This carrier holds a drone's 9.5 g camera, lets it tilt from 0 to 30° upward by hand, and floats on four soft dampers; 3,000 a year. From the tilt axis, the camera is 20 mm wide, with M2 threads in both sides on the axis and 4.5 mm behind it. Its lens filter reaches 12.4 mm forward, and its rear corners swing at 11.3 mm radius. The dampers' necks are 5.8 mm thick, with a groove from 1.5 mm below the axis up to its level; they stand 6.5 mm ahead at ±15.3 mm and 15.9 mm behind at ±11.5 mm. Below the groove each damper swells to 7.6 mm. A frame plate lies 5 mm above the axis, outside ±11 mm. Wall knocks reach about 80 g, or 7.5 N from the camera.

Two cheeks, a shelf and four eyes in one light, stiff piece call for a moulding, and glass-filled nylon keeps the thin sections stiff.

The cheeks stand 20.2 mm apart, so the screws pull them onto the camera with little bending. They are 1.8 mm thick and 8.8 mm high, which stays under the plate, and reach 14.1 mm forward, past the filter when it looks level. Each has a pivot hole and a curved slot at 4.5 mm radius. The slot's ends stop the second screw at 0 and 30°, so no separate stop is needed.

The shelf is 1.5 mm thick to match the dampers' grooves, with 1.3 mm of wall round each eye. A hollow in each cheek's outer face makes room for the front damper's ball. A 4 mm crossbar joins the sides behind the camera, 2.6 mm clear of its swing. Side slides form the holes and slots, and the cheeks have 0.6° of draft.

The part in FreeCAD (millimetres):

```python
"""Camera cradle. About the tilt axis: two cheeks on a shelf with four eyes for the dampers."""

import math
import FreeCAD as App
import Part
from FreeCAD import Vector


def polar(radius, degrees, centre=(0, 0)):
    return (centre[0] + radius * math.cos(math.radians(degrees)), centre[1] + radius * math.sin(math.radians(degrees)))


def fourfold(x, y):
    """Front left, front right, rear right, rear left."""
    return [(-x, -y), (-x, y), (x, y), (x, -y)]


def twofold(x, y):
    return [(x, -y), (x, y)]


M2 = 2.0
M2_CLEAR = 2.2
DIAGONAL, DIAGONAL_ANGLE = 95, 47
MOTOR = polar(DIAGONAL / 2, DIAGONAL_ANGLE)
POST_CIRCLE, CORNER_ANGLE, END_ANGLE, SIDE_POST_Y = 29.4, 36, -41.5, 60.5
CORNER_POST, END_POST = polar(POST_CIRCLE, CORNER_ANGLE, MOTOR), polar(POST_CIRCLE, END_ANGLE, MOTOR)
POSTS = fourfold(*CORNER_POST) + fourfold(*END_POST) + twofold(0, SIDE_POST_Y)
CAMERA_POSTS = POSTS[4:6]
PIVOT = (-47.9, 0, 21)
TILT_RANGE = (0, 30)
LOCK_R = 4.5
CHEEK_Y, CHEEK_T, CHEEK_R, CHEEK_X = 10.1, 1.8, 4.4, (-14.1, 8.9)
SHELF_T, EYE_R, CROSSBAR_W = 1.5, 4.2, 4
DAMPER_NECK = 5.8
PIN = (-32, 11.5)
DAMPERS = CAMERA_POSTS + twofold(*PIN)
DRAFT = 0.6


def prism(edges, direction):
    """The solid swept by a closed outline of edges, given in order."""
    return Part.Face(Part.Wire([e.toShape() for e in edges])).extrude(direction)


def arc_xz(*points):
    return Part.Arc(*[Vector(x, 0, z) for x, z in points])


def cheek_holes(depth):
    """The pivot hole and the curved slot whose ends limit the tilt, seen from the left."""
    r = M2_CLEAR / 2
    pivot = Part.makeCylinder(r, depth, Vector(0, 0, 0), Vector(0, 1, 0))
    spare = math.degrees((M2_CLEAR - M2) / 2 / LOCK_R)
    a, b = -TILT_RANGE[1] + spare, -TILT_RANGE[0] - spare
    inner, outer, middle = LOCK_R - r, LOCK_R + r, (a + b) / 2
    slot = prism([
        arc_xz(polar(outer, a), polar(outer, middle), polar(outer, b)),
        arc_xz(polar(outer, b), polar(r, b + 90, polar(LOCK_R, b)), polar(inner, b)),
        arc_xz(polar(inner, b), polar(inner, middle), polar(inner, a)),
        arc_xz(polar(inner, a), polar(r, a - 90, polar(LOCK_R, a)), polar(outer, a)),
    ], Vector(0, depth, 0))
    return [pivot, slot]


eyes = [(x - PIVOT[0], y) for x, y in DAMPERS]
lean, y0, y1 = CHEEK_R * math.tan(math.radians(DRAFT)), CHEEK_Y, CHEEK_Y + CHEEK_T

# One cheek, drafted both ways from the tilt axis
section = [(y0, 0), (y0 + lean, -CHEEK_R), (y1 - lean, -CHEEK_R), (y1, 0), (y1 - lean, CHEEK_R), (y0 + lean, CHEEK_R)]
points = [Vector(2 * CHEEK_X[0], y, z) for y, z in section]
cheek = Part.Face(Part.makePolygon(points + points[:1])).extrude(Vector(-4 * CHEEK_X[0], 0, 0))
xa, xb = CHEEK_X[0] + CHEEK_R, CHEEK_X[1] - CHEEK_R
outline = prism([
    Part.LineSegment(Vector(xa, 0, -CHEEK_R), Vector(xb, 0, -CHEEK_R)),
    arc_xz((xb, -CHEEK_R), (CHEEK_X[1], 0), (xb, CHEEK_R)),
    Part.LineSegment(Vector(xb, 0, CHEEK_R), Vector(xa, 0, CHEEK_R)),
    arc_xz((xa, CHEEK_R), (CHEEK_X[0], 0), (xa, -CHEEK_R)),
], Vector(0, 2 * y1, 0))
cradle = cheek.common(outline)

(fx, fy), (rx, ry) = eyes[1], eyes[3]
cradle = cradle.cut(Part.makeCylinder(EYE_R, CHEEK_R, Vector(fx, fy, -SHELF_T - CHEEK_R)))  # room for the damper's ball

# Shelf
z = -SHELF_T
up = Vector(0, 0, SHELF_T)
ym = y0 + CHEEK_T / 2
front = prism([
    Part.LineSegment(Vector(fx - EYE_R, ym, z), Vector(fx + EYE_R, ym, z)),
    Part.LineSegment(Vector(fx + EYE_R, ym, z), Vector(fx + EYE_R, fy, z)),
    Part.Arc(Vector(fx + EYE_R, fy, z), Vector(fx, fy + EYE_R, z), Vector(fx - EYE_R, fy, z)),
    Part.LineSegment(Vector(fx - EYE_R, fy, z), Vector(fx - EYE_R, ym, z)),
], up)
points = [Vector(x, y, z) for x, y in [(CHEEK_X[1] - 1.5, y0), (rx, y0), (rx, ry + EYE_R - 0.4), (CHEEK_X[1] - 1.5, y1)]]
web = Part.Face(Part.makePolygon(points + points[:1])).extrude(up)
crossbar = Part.makeBox(CROSSBAR_W, ry, SHELF_T, Vector(rx - CROSSBAR_W / 2, 0, z))
rear = Part.makeCylinder(EYE_R, SHELF_T, Vector(rx, ry, z)).multiFuse([web, crossbar]).removeSplitter()
front = front.cut(Part.makeCylinder(DAMPER_NECK / 2, SHELF_T, Vector(fx, fy, z)))
rear = rear.cut(Part.makeCylinder(DAMPER_NECK / 2, SHELF_T, Vector(rx, ry, z)))
cradle = cradle.multiFuse([front, rear]).removeSplitter()

for hole in cheek_holes(2 * y1):
    cradle = cradle.cut(hole)

result = cradle.fuse(cradle.mirror(Vector(0, 0, 0), Vector(0, 1, 0))).removeSplitter()
Part.show(result)
```
